This is the outer skin, bottom and both sides, of a deck-mounted lab instrument built 200 times a year. From the fan's axis, rearward in mm: the frame's floor rests inside on the bottom, with M4 threads 40 to each side at −58 and 134. Four 10 mm studs of the robot's deck pass through 25 to each side at −60 and 120, and two 6 mm pins on the centreline at the same two places. The fan draws its air from below through an 89 mm opening. A front plate leans back 4° from −95; the rear panel stands at 152 and slants forward at 67.5° from 75 up. The sides end 129 up, and the mechanism inside is 202.3 wide. A 10 mm hex key must enter from the right at 107.8, 31.8 up. People touch the edges.

Bottom and sides are one piece, so of the fixed outer walls only the front needs welding in. It is 1.5 mm aluminium sheet, laser-cut flat with all its openings, then rolled at both lower corners to 25.5 mm outside. That needs no mould. At 208 mm outside, 1.35 mm stay free on each side of the mechanism.

The side edges follow the front's lean and the rear's slant, with 13.5 mm radii at the back. Below the fan are 26 slots of 43 x 5.5 mm. The frame's floor covers their outer ends, so they free about 4,600 of the 6,220 mm² of the fan's own opening. The bars between slots side by side are only 1.5 mm wide.

The studs get 11 mm holes and the pins 8 mm ones, because the frame inside does the locating and the skin must not. The key's hole is 12.2, just over the hexagon's corners at 11.5. The piece is too large to tumble, so its outer edges are brushed to a 0.25 mm break before powder coating.

CAD program (build123d, mm):

```python
"""Base shell. y runs rearward, with the fan's axis at y = -20; the underside, from which the brief's heights count, is at z = 8."""

from math import cos, radians, sin, tan
from build123d import *

CLEAR = {2.5: 2.7, 3: 3.4, 4: 4.5, 5: 5.5}
EDGE_BREAK = 0.25  # brushed onto the cut edges of outer sheet that is too large or too limp to tumble
HANG = (Align.CENTER, Align.CENTER, Align.MAX)


def four(x, y, y0=0):
    return [(i * x, y0 + j * y) for j in (-1, 1) for i in (-1, 1)]


def polar(r, angle, centre=(0, 0)):
    return (centre[0] + r * cos(radians(angle)), centre[1] + r * sin(radians(angle)))


WIDTH = 208
CORNER = 25.5
SKIN = 1.5
FOOT_H = 8
SHOULDER_Z = 137
FRONT_Y = -116  # at the underside
LEAN = 4
BACK_Y = 132
KNEE_Z = 83  # the back slants from here, parallel to the open lid
BACK_R = 13.5
FASCIA_T = 0.8
SHELL_SCREWS = four(40, 96, 18)
MOUNT_SCREWS = four(25, 90, 10)
MOUNT_WAY = 11
MOUNT_PINS = [(0, y) for x, y in MOUNT_SCREWS if x > 0]
MOUNT_PIN_WAY = 8
VENT_W, VENT_PITCH = 5.5, 7
INLET_COUNT, INLET_L = 13, 43
RELEASE_WAY = 12.2  # in the right side, for the key that winds the lid open without power
FAN_Y = -20
AXLE_Y, AXLE_Z = 41, 71
SWING = 67.5
MODULE = 1.25
SECTOR_TEETH = 72
PINION_TEETH = 18
PINION_ANGLE = -SWING / 2
PINION_AT = polar(MODULE * (SECTOR_TEETH + PINION_TEETH) / 2, PINION_ANGLE, (AXLE_Y, AXLE_Z))
INSIDE_W = WIDTH - 2 * SKIN
FLOOR_Z = FOOT_H + SKIN


def facing(point, normal):
    return Plane(origin=point, z_dir=normal).location


def cut_edges(sheet, thickness):
    """Where the cut faces of a sheet piece meet its two sides."""
    cuts = [face for face in sheet.faces() if face.area < 0.6 * thickness * face.outer_wire().length]
    edges = [edge for face in cuts for edge in face.edges()]
    return [edge for edge in edges if edges.count(edge) == 1 and edge.length > 1.1 * thickness]


def trough(width, z0, z1, radius):
    """A front view from the flat side at z0 to the open side at z1, with round corners at z0."""
    with BuildSketch() as view:
        with Locations((0, (z0 + z1) / 2)):
            Rectangle(width, abs(z1 - z0))
        fillet([v for v in view.vertices() if abs(v.Y - z0) < 0.01], radius)
    return view.sketch


def base_side_view(inset=0):
    """The base seen from the side (y, z), or the room inside its back."""
    back, top = BACK_Y - inset, SHOULDER_Z - inset
    knee = KNEE_Z - inset * tan(radians(45 - SWING / 2))
    crest = back - (top - knee) / tan(radians(SWING))
    front = FRONT_Y + FASCIA_T
    with BuildSketch(Plane.YZ) as view:
        Polygon((front, FOOT_H), (back, FOOT_H), (back, knee), (crest, top), (front + (top - FOOT_H) * tan(radians(LEAN)), top), align=None)
        fillet([v for v in view.vertices() if v.X > 0 and v.Y > FOOT_H + 1], BACK_R - inset)
    return view.sketch


def across_y(view):
    return Plane.XZ * view


def shell_openings():
    with BuildSketch() as openings:
        with Locations((0, FAN_Y)), GridLocations(VENT_PITCH, INLET_L + 3, INLET_COUNT, 2):
            SlotOverall(INLET_L, VENT_W, rotation=90)
        for places, d in ((SHELL_SCREWS, CLEAR[4]), (MOUNT_SCREWS, MOUNT_WAY), (MOUNT_PINS, MOUNT_PIN_WAY)):
            with Locations(*places):
                Circle(d / 2)
    return openings.sketch


with BuildPart() as shell:
    extrude(across_y(trough(WIDTH, FOOT_H, SHOULDER_Z, CORNER)), BACK_Y + 1, both=True)
    extrude(across_y(trough(INSIDE_W, FLOOR_Z, SHOULDER_Z + 1, CORNER - SKIN)), BACK_Y + 1, both=True, mode=Mode.SUBTRACT)
    extrude(base_side_view(), WIDTH, both=True, mode=Mode.INTERSECT)
    chamfer(cut_edges(shell, SKIN), EDGE_BREAK)
    extrude(Plane.XY.offset(FOOT_H) * shell_openings(), SKIN, dir=(0, 0, 1), mode=Mode.SUBTRACT)
    with Locations(facing((WIDTH / 2, *PINION_AT), (1, 0, 0))):
        Cylinder(RELEASE_WAY / 2, SKIN, align=HANG, mode=Mode.SUBTRACT)

result = shell.part
```
